Behind a gym machine's backrest, a 30 mm square slider sets the tilt. Design the bracket that guides it. Measure everything from the axis of the 101.6 mm column that carries the bracket, along the slider's line, which rises 5° to the front.

The slider runs in a bought snap-in nylon liner, size 40 to 30: 60 mm long, a 3 mm lip at the mouth, and an 8 mm stud on each side at half length. It is slit from end to end, 12 mm wide, and the slit faces up. A 9.9 mm locking pin drops in from above at 293 mm; its 25 mm housing, with a 10.2 mm hole, stands on the bracket. A screw in the slider's left side, seen from the column, with a 13 mm head, is at 90 mm when the slider is fully in. The bracket must stop it there and after 101.5 mm of travel.

The backrest's hinge ears come to within 317 mm of the axis. The user's back puts up to 800 N along the slider. Dry indoor use; 200 a year.

The liner calls for a 40 mm square tube with a 36 mm bore, so I use 40 x 40 x 2 precision tube in S235. Its thin wall is enough: the locking pin bears in its housing, whose 10.2 mm hole is tighter than the wall's 10.5 mm, and even if the whole 800 N pressed on the wall's hole, that would be 800/(9.9 × 2) = 40 MPa.

The tube ends at 308 mm. With the liner's 3 mm lip that leaves about 6 mm to the hinge ears. The other end is coped to the column at the 5° rise, for welding.

- The pin's hole is 10.5 mm, in the top wall at 293 mm. It opens into the liner's slit. The tube's weld seam goes on top too, where the slit clears it.
- Two 8.5 mm holes, one in each side at 278 mm, catch the liner's studs.
- A slot 114.5 x 14 mm in the left side takes the screw's head. Less the 13 mm head, its length gives exactly 101.5 mm of travel, so the bracket itself is the stop at both ends.

It is sawn, milled and drilled, then powder-coated with the frame.

The model, in FreeCAD:

```python
"""Bracket."""

import FreeCAD as App
import Part
from FreeCAD import Vector

BRACKET = (40, 40, 2, 4)  # width, height, wall, corner radius: precision tube, EN 10305-5
COLUMN_D = 101.6
BRACKET_RISE = 5
BRACKET_END = 308
BACK_PIN_AT = 293
OVERRUN = 1.5  # the slider runs past its last hole, so that the locking pin drops in on the way back
BACK_TRAVEL = 100
GUIDE_AT = 90
GUIDE_HEAD = 13
GUIDE_SLOT, GUIDE_MIDDLE = (BACK_TRAVEL + OVERRUN + GUIDE_HEAD, GUIDE_HEAD + 1), GUIDE_AT + (BACK_TRAVEL + OVERRUN) / 2
SLIDER_LINER_L = 60
STUD_HOLE = 8.5
PIN_HOLE = 10.5


def bar(w, h, r, start, end):
    """A length of solid bar along X, its corners rounded."""
    box = Part.makeBox(end - start, w, h, Vector(start, -w / 2, -h / 2))
    corners = [e for e in box.Edges if abs(e.tangentAt(e.FirstParameter).x) > 0.99]
    return box.makeFillet(r, corners)


def tube(section, start, end):
    """A length of hollow section along X."""
    w, h, wall, r = section
    bore = bar(w - 2 * wall, h - 2 * wall, r - wall, start, end)
    return bar(w, h, r, start, end).cut(bore)


def cope(part, angle):
    """Fits the part, which leaves the column's axis rising by the angle, round the column."""
    column = Part.makeCylinder(COLUMN_D / 2, 400, Vector(0, 0, -200))
    # the extra half turn keeps the cylinder's seam out of the coped face
    column.rotate(Vector(0, 0, 0), Vector(0, 1, 0), 180 + angle)
    return part.cut(column)


def slot(length, width, middle, depth):
    """A slot along X, cut from the XZ plane towards +Y."""
    r = width / 2
    x = length / 2 - r
    left, right = middle - x, middle + x
    outline = Part.Wire([
        Part.LineSegment(Vector(left, 0, -r), Vector(right, 0, -r)).toShape(),
        Part.Arc(Vector(right, 0, -r), Vector(right + r, 0, 0), Vector(right, 0, r)).toShape(),
        Part.LineSegment(Vector(right, 0, r), Vector(left, 0, r)).toShape(),
        Part.Arc(Vector(left, 0, r), Vector(left - r, 0, 0), Vector(left, 0, -r)).toShape(),
    ])
    return Part.Face(outline).extrude(Vector(0, depth, 0))


pin_hole = Part.makeCylinder(PIN_HOLE / 2, BRACKET[1] / 2, Vector(BACK_PIN_AT, 0, 0))
stud_hole = Part.makeCylinder(
    STUD_HOLE / 2,
    BRACKET[0],
    Vector(BRACKET_END - SLIDER_LINER_L / 2, -BRACKET[0] / 2, 0),
    Vector(0, 1, 0),
)
guide_slot = slot(*GUIDE_SLOT, GUIDE_MIDDLE, BRACKET[0])

bracket = (
    cope(tube(BRACKET, 0, BRACKET_END), BRACKET_RISE)
    .cut(pin_hole)
    .cut(stud_hole)
    .cut(guide_slot)
)

result = bracket
Part.show(result)
```
